150 wire feeders a year each need a fixed axle for their spool, welded square to a 4 mm steel plate. All distances are from that plate. A plastic hub with a 22.5 mm bore turns on the axle; it ends at 126 mm, and the full spool weighs 9.8 kg with its centre at 116 mm. In the hub's outer end is a recess 36 mm wide with its floor at 86 mm. Against this floor lies a 2 mm brake washer that must not turn but must follow as the brake wears; its bore has a flat 9.2 mm from the axis. A spring presses on it with 60 N, held by an M12 × 30 screw whose flange sits at 104 mm. Carts get pushed over thresholds, so expect shocks of three times the weight.

The hub sets the diameter: 22 mm, with 0.25 mm of play a side. Thick-walled tube with a 10 mm bore is the cheapest start, as it only needs sawing and its bore is nearly ready for the M12 thread. S235 welds well to the plate.

The worst bending is at the weld: 9.8 × 9.81 × 3 × 116 / 1,000 = 33 MPa, so the size has ample reserve.

The axle is 98 mm long and ends 6 mm short of the screw's flange. The spring therefore sets the force, not the axle's end. The thread is 32 mm deep; the screw uses 24 mm of it and can't bottom.

A flat, 9 mm from the axis, keys the washer. It covers the last 16 mm and so starts 4 mm behind the washer, which can follow the hub as the brake wears. At the flat 3 mm of wall remain round the thread.

CAD program (build123d, mm):

```python
"""Spool axle."""

from build123d import *

FEEDER_Y = (125, 325)
FEEDER_T = 4
CHEEK_T = 6
SPOOL_Y = 255
AXLE = (22, 6)
DOWN = (Align.CENTER, Align.CENTER, Align.MAX)


def outline(*corners, on=Plane.XY):
    """A face through (u, v) corners; a third number rounds that corner."""
    with BuildSketch(on) as sketch:
        Polygon(*[c[:2] for c in corners], align=None)
        for u, v, radius in (c for c in corners if len(c) > 2 and c[2]):
            fillet(sketch.vertices().sort_by_distance((u, v, 0))[0], radius)
    return sketch.sketch


def section(*corners):
    """The half section of a round piece through (r, z) corners; a third number chamfers that corner."""
    points = []
    for before, at, after in zip(corners[-1:] + corners[:-1], corners, corners[1:] + corners[:1]):
        here = Vector(*at[:2])
        points += [here + (Vector(*to[:2]) - here).normalized() * at[2] for to in (before, after)] if len(at) > 2 else [here]
    return outline(*[(p.X, p.Y) for p in points], on=Plane.XZ)


def ring(inner, outer, z0, z1):
    """The half section of a plain ring, by its diameters."""
    return section((inner / 2, z0), (outer / 2, z0), (outer / 2, z1), (inner / 2, z1))


FEEDER_INSIDE = (FEEDER_Y[0] + CHEEK_T, FEEDER_Y[1] - FEEDER_T)
SPOOL_Z = FEEDER_INSIDE[1] - SPOOL_Y  # the spool's near side, from the plate
AXLE_L = SPOOL_Z + 32
AXLE_FLAT = (9, 16)

with BuildPart() as part:
    revolve(ring(AXLE[0] - 2 * AXLE[1], AXLE[0], 0, AXLE_L))
    with Locations((0, 0, AXLE_L)):
        Hole(6, 32)
    with Locations((AXLE_FLAT[0] + 5, 0, AXLE_L)):
        Box(10, AXLE[0], AXLE_FLAT[1], align=DOWN, mode=Mode.SUBTRACT)

result = part.part
```
